For 40 high-vacuum valves a year, design the branch through which the body is rough-pumped.

Distances are from the valve's vertical axis. The body is a stainless cylinder, 206 mm outside, with a 38 mm hole facing right. The branch joins the body over that hole. Its outer end is a KF40 flange to ISO 2861 with its face at 142 mm: 55 mm outside, 41.2 mm recess, back tapered by 15°. A hinged clamp closes round the flange and reaches about 6 mm behind its face.

A line of small valves weighing 70 N hangs on it, with its centre about 150 mm out from the body. Under vacuum, an upright bellows of 47 mm mean diameter below the line also pulls it down with about 175 N, 108 mm out from the body. Air presses from outside, and the inside must be clean and leak-tight.

The weight makes 70 × 0.15 = 10.5 N m at the body, and the bellows 175 × 0.108 = 18.9 N m, together 29.4 N m. A tube of 42 mm outside and 38 mm bore has a section modulus of 2,400 mm³, so it sees about 12 MPa, far below the 200 MPa or so at which 304 yields. Its bore matches the hole and leaves no step for gas.

Flange and tube are turned in one piece from 304. That leaves a single vacuum weld, where a separate flange would add a second one close to the seal face. The recess is 2.5 mm deep, and the rim is 3 mm thick before the 15° taper begins.

The inner end is milled to a 206 mm cylinder so that it sits on the body without gaps. The branch is therefore 39 mm long on its centreline and about 41 mm at its sides, which leaves over 30 mm behind the clamp.

CAD program (OpenSCAD, mm):

```openscad
// Valve side port.

$fn = 96;

KF_RIM = 3;
KF_RECESS = 2.5;
KF_TAPER = 15;
KF40_D = 55;
KF40_RECESS = 41.2;
KF40_TUBE = 42;
KF40_BORE = 38;
VALVE_D = 206;
SIDE_LEG = 142;

// A KF flange whose face lies on z = 0, from its bore round to its tube.
function kf_end(d, recess, tube, bore) = [
    [bore / 2, KF_RECESS],
    [recess / 2, KF_RECESS],
    [recess / 2, 0],
    [d / 2, 0],
    [d / 2, KF_RIM],
    [tube / 2, KF_RIM + (d - tube) / 2 * tan(KF_TAPER)]
];

module neck(leg, body_d) {
    flange = kf_end(KF40_D, KF40_RECESS, KF40_TUBE, KF40_BORE);
    difference() {
        rotate_extrude()
            polygon(concat(flange, [
                [KF40_TUBE / 2, leg - 2],
                [KF40_BORE / 2, leg - 2]
            ]));
        // The valve body, lying along x
        translate([0, 0, leg])
            rotate([0, 90, 0])
                cylinder(d = body_d, h = 2 * KF40_TUBE, center = true, $fn = 360);
    }
}

neck(SIDE_LEG, VALVE_D);
```
